- Cools a router spindle: draws air in along the axis from the rear and throws it outward into a cover, about 35 l/s at 18,000 rpm.
- Datum: shoulder on the shaft's end, z rearward.
- Shaft tail: Ø12 with two flats 10 apart, 11 long. An M5 screw with a 15 mm washer closes it.
- In front of the shoulder: a lock nut Ø25 from z -9.5 to -1.5, and a slinger Ø46 that ends at z -9.5.
- Room: Ø90; a fixed inlet ring, about Ø66 inside, begins at z 13.5.
- Final balance is trimmed on this part.
- 3,000 a year.

The lock nut stands where the hub would like to be, so the fan's middle is a cup, 28 mm wide and 8.5 mm deep, that covers it with at least 1 mm to spare. Behind the cup, an 18 mm hub grips the tail. Its bore has matching flats, so torque does not depend on the screw. The hub ends 0.5 mm past the shaft, and the washer therefore clamps it.

Moulding in PA6-GF30 gives blades, cup and flatted bore in one shot from a plain two-part tool. Draft is 1° on the blades and 3° in the cup.

The disc is 78 mm across and 2 mm thick, with a rim that can be shaved for balance. A free ring at that rim would carry 1,360 × 73.5² = 7 MPa, low for this plastic. Seven blades, 1.8 mm thick at the disc, run right into the hub, which takes their pull. They end 2 mm short of the inlet ring.

The model, in CadQuery:

```python
"""Fan.

z = 0 is the disc's front face, 8.5 in front of the shaft's shoulder; z points rearward.
The _Y stations count from the front face of the spindle's housing; only their differences matter here.
"""

from math import radians, sin, tan
import cadquery as cq

END_GAP = 0.5
EDGE = 0.5
TAIL_D, TAIL_FLATS, TAIL_Y, TAIL_L = 12, 10, 245, 11
FAN_Y, FAN_D, FAN_W, FAN_T, FAN_CUP_D, FAN_HUB_D = 236.5, 78, 20, 2, 28, 18
BLADES, BLADE_ANGLE, BLADE_T = 7, 15, 1.8  # the angle is from radial, at the cup
FAN_HUB_END_Y = TAIL_Y + TAIL_L + END_GAP
DRAFT = 1
BLEND = 0.7

cup, hub_end = TAIL_Y - FAN_Y, FAN_HUB_END_Y - FAN_Y
aside = FAN_CUP_D / 2 * sin(radians(BLADE_ANGLE))

fan = cq.Workplane("XY").circle(FAN_D / 2).extrude(FAN_T, taper=DRAFT)
# a cup over the lock nut
fan = fan.union(
    cq.Workplane("XY").circle(FAN_CUP_D / 2 + FAN_T).extrude(cup + FAN_T, taper=3 * DRAFT)
)
fan = fan.union(
    cq.Workplane("XY", origin=(0, 0, cup)).circle(FAN_HUB_D / 2).extrude(hub_end - cup, taper=DRAFT)
)

# the blades run into the hub, which takes their pull
blade_l = (FAN_D - TAIL_D) / 2 - FAN_T + EDGE
blade = (
    cq.Workplane("XY", origin=(TAIL_D / 2 + blade_l / 2, aside, FAN_T))
    .placeSketch(cq.Sketch().rect(blade_l, BLADE_T).vertices().fillet(BLEND))
    .extrude(FAN_W - FAN_T, taper=DRAFT)
)
for i in range(BLADES):
    fan = fan.union(blade.rotate((0, 0, 0), (0, 0, 1), i * 360 / BLADES))

# the feet of the blades and of the cup, without the disc's rim
inside = FAN_D / 2 - EDGE
fan = fan.edges(
    cq.selectors.BoxSelector(
        (-inside, -inside, FAN_T - 0.1), (inside, inside, FAN_T + 0.1), boundingbox=True
    )
).fillet(BLEND)

fan = fan.cut(cq.Workplane("XY").circle(FAN_CUP_D / 2).extrude(cup, taper=3 * DRAFT))

# a push fit on the shaft's tail, driven by its flats
widening = 2 * (hub_end - cup) * tan(radians(DRAFT / 2))
tail = cq.Sketch().circle(TAIL_D / 2).rect(TAIL_FLATS + 0.1, FAN_HUB_D, mode="i")
tail_end = (
    cq.Sketch()
    .circle((TAIL_D + widening) / 2)
    .rect(TAIL_FLATS + 0.1 + widening, FAN_HUB_D, mode="i")
)
fan = fan.cut(
    cq.Workplane("XY", origin=(0, 0, cup))
    .placeSketch(tail, tail_end.moved(cq.Location(cq.Vector(0, 0, hub_end - cup))))
    .loft()
)

result = fan
```
